- Purpose: keeps dust and splashed coolant out of a robot's base, between a flat connector plate and a machined cast face.
- Plate: 118 × 156 mm, corners of radius 12.
- Opening in the casting: 90 × 128 mm, corners of radius 8, on the same centre.
- Six M5 screws pass through the joint, at ±52 mm across and 0 and ±64 mm up from that centre.
- Tightened, the plate stands 0.8 mm off the casting.
- It must stay on the screws while the plate is offered up to a vertical face.
- Oil mist is present; protection is IP54.
- 500 a year.

A flat joint with an even gap needs only a flat gasket. NBR sheet stands oil, and a steel-rule die cuts outline, opening and holes in one stroke.

The sheet is 1 mm thick. Squeezed to 0.8 mm it gives up a fifth of its thickness, enough to fill the tool marks of a milled face.

The outline follows the plate and the opening follows the casting, which leaves a band 14 mm wide. The side screws run down its middle, with 4.6 mm of rubber on each side of their holes.

The holes are 4.8 mm, slightly under the M5 screws, so the gasket grips them and hangs in place during assembly.

The part in CadQuery (millimetres):

```python
"""Connector gasket."""

import cadquery as cq

BOX_WIDTH = 118
BOX_LOW = 45
BOX_HIGH = 201
BOX_RIM = 14
GASKET_SHEET = 1
HUG = 0.2
PLATE_SCREWS = [(u * (BOX_WIDTH - BOX_RIM) / 2, v * (BOX_HIGH - BOX_LOW - 2 * BOX_RIM) / 2) for u in (-1, 1) for v in (-1, 0, 1)]

opening = (
    cq.Workplane("XY")
    .rect(BOX_WIDTH - 2 * BOX_RIM, BOX_HIGH - BOX_LOW - 2 * BOX_RIM)
    .extrude(GASKET_SHEET)
    .edges("|Z")
    .fillet(8)
)

gasket = (
    cq.Workplane("XY")
    .rect(BOX_WIDTH, BOX_HIGH - BOX_LOW)
    .extrude(GASKET_SHEET)
    .edges("|Z")
    .fillet(12)
    .cut(opening)
    .faces(">Z")
    .workplane(origin=(0, 0, GASKET_SHEET))
    .pushPoints(PLATE_SCREWS)
    .hole(5 - HUG)
)

result = gasket
```
